Service staff reach a patrol robot's electronics through an opening in its back, 216 mm wide and 256 high. Design the door for it.

From the opening's centre, seen from behind the robot:
- Two hinges on the left, pins 126 mm out, at heights ±90. Each has two M4 screws, 106 out and 12 above and below the hinge's middle. They suit a door whose outer face stands 8 mm proud of the wall, and stop it at 110°.
- A cam lock 86 mm to the right, with a 19 mm barrel flattened to 16.
- A hollow rubber seal, 8 wide and 6 high, lies between door and wall. It is to be squeezed to 4, and pushes back with 40 N in all.
- Room: 121 mm to the left, 133 to the right, 160 up and 150 down.
- Someone may push on it with 200 N.
- Rain and hose spray. 100 a year.

The hinges set the outer face 8 mm proud and the seal wants 4 mm, so 4 mm is left for the door. A flat plate that thick needs no folded rim. Between hinge screws and lock it spans 192 mm, and the seal's 40 N bows it by about 0.04 mm, so the squeeze stays even. The lock's tongue keeps the door from opening, not from being pushed in, so a 200 N push in the middle flattens the hollow seal on the lock's side until the push ends. From the hinge screws to that seal the plate then spans 222 mm, and bows 0.4 mm. A plain 2 mm sheet would give eight times as much, over 3 mm, and work the seal loose.

At 240 x 280 mm it laps the opening by 12 mm all round, enough for the 8 mm seal. The corners have a 14 mm radius, so that the seal can follow them.

It is laser-cut from 5052 and painted. Four M4 clinch nuts take the hinge screws, so no loose nut has to be held inside. The lock's hole is a double D, 19.2 by 16.2 mm, which stops the barrel from turning with the key.

The part in CadQuery (millimetres):

```python
"""Door."""

import cadquery as cq

CLINCH = {3: (4.2, 6.3, 1.5), 4: (5.4, 7.9, 2), 5: (6.4, 8.7, 2), 6: (8.7, 11, 4)}  # self-clinching nuts: hole, body, height
DOOR = (240, 280)
DOOR_T = 4

HINGES = [(-(DOOR[0] / 2 + 6), dy) for dy in (-90, 90)]
HINGE_SCREWS = [(20, dy) for dy in (-12, 12)]  # on the door
LOCK = (DOOR[0] / 2 - 34, 0)

# the cam lock's double-D hole, 19.2 x 16.2
lock_hole = (
    cq.Workplane("XY")
    .center(*LOCK)
    .circle(9.6)
    .extrude(-DOOR_T)
    .intersect(cq.Workplane("XY").center(*LOCK).rect(20, 16.2).extrude(-DOOR_T))
)

door = (  # its seal bows it by less than 0.1
    cq.Workplane("XY")
    .rect(*DOOR)
    .extrude(-DOOR_T)
    .edges("|Z")
    .fillet(14)
    .cut(
        cq.Workplane("XY")
        .pushPoints([(hx + sx, hy + sy) for hx, hy in HINGES for sx, sy in HINGE_SCREWS])
        .circle(CLINCH[4][0] / 2)
        .extrude(-DOOR_T)
    )
    .cut(lock_hole)
)

result = door
```
